- One sheet of a six-pole rotor core that carries surface magnets.
- The core is 129 mm long, in three equal packs. Each pack must stand 6° from the next, to cut cogging.
- Shaft: 26.05 across, with one straight line of 5 mm wide keys whose tops lie 15 mm from the axis. The packs are pressed on with about 0.05.
- Magnets: six round each pack, each covering 56°, inner radius 24.5, glued on. They need placing by angle.
- Peak torque: 25 N m over the whole core.
- 774,000 sheets a year at 0.5 mm thickness.

At this number the sheet comes from a progressive die, in 0.5 mm M400-50A; 86 sheets make a 43 mm pack.

The stagger could take three different sheets or three lines of keys. One sheet does it instead, with three key notches at 6°, 120° and 234°. A step of 120° is exactly one pole pair, so moving a pack to the next notch changes only the 6° offset. Each notch is 5.1 wide and reaches radius 15.3, which clears the key's top by 0.3.

The rim is 49 across to match the magnets. The gaps between them are 4°, or 1.7 mm. A nib 1.4 wide and 1 high stands in each gap and places the magnets while the glue sets. Six 3.5 mm holes lie under the middles of the poles. The bore is 26 and is held to −0.035/+0.03, so even the largest keeps some grip on the shaft.

The part in build123d (millimetres):

```python
"""Rotor lamination."""

import math
from build123d import *

SHEET = 0.5
POLES = 6
PACKS = 3
PACK_SKEW = 6
CORE_D, CORE_BORE, CORE_HOLE_D, CORE_HOLE_R = 49, 26, 3.5, 18.5
NIB_W, NIB_H = 1.4, 1  # between the magnets
CORE_KEY = (5, 28, 3)  # DIN 6885 A 5 x 5 x 28: width, length, depth in the shaft
CORE_NOTCH_W, CORE_NOTCH_TOP = CORE_KEY[0] + 0.1, CORE_BORE / 2 + 2.3
CORE_NOTCHES = [k * 360 / PACKS - (k - 1) * PACK_SKEW for k in range(PACKS)]  # each pack takes its key in another notch


def profile(*points, plane=Plane.XZ):
    """A face through corners (u, v), or (u, v, radius) where they are rounded."""
    with BuildSketch(plane) as face:
        Polygon(*[p[:2] for p in points], align=None)
        for u, v, radius in (p for p in points if len(p) == 3):
            fillet(face.vertices().sort_by_distance((u, v))[0], radius)
    return face.sketch


def core_notch():
    half = CORE_NOTCH_W / 2
    return [(CORE_BORE / 2 - 1.5, -half, 0.3), (CORE_NOTCH_TOP, -half, 0.3), (CORE_NOTCH_TOP, half, 0.3), (CORE_BORE / 2 - 1.5, half, 0.3)]


def core_outline():
    """The rotor sheet's rim, with a nib between each two magnets."""
    with BuildSketch() as outline:
        Circle(CORE_D / 2)
        with PolarLocations(CORE_D / 2, POLES):
            RectangleRounded(2 * NIB_H, NIB_W, 0.3)
        fillet([v for v in outline.vertices() if abs(math.hypot(v.X, v.Y) - CORE_D / 2) < 0.01 and math.cos(POLES * math.atan2(v.Y, v.X)) > 0], 0.3)
    return outline.sketch


with BuildPart() as lamination:
    with BuildSketch():
        add(core_outline())
        Circle(CORE_BORE / 2, mode=Mode.SUBTRACT)
        with Locations(*[Rot(0, 0, a) for a in CORE_NOTCHES]):
            add(profile(*core_notch(), plane=Plane.XY), mode=Mode.SUBTRACT)
        with PolarLocations(CORE_HOLE_R, POLES, 180 / POLES):
            Circle(CORE_HOLE_D / 2, mode=Mode.SUBTRACT)
    extrude(amount=SHEET)

result = lamination.part
```
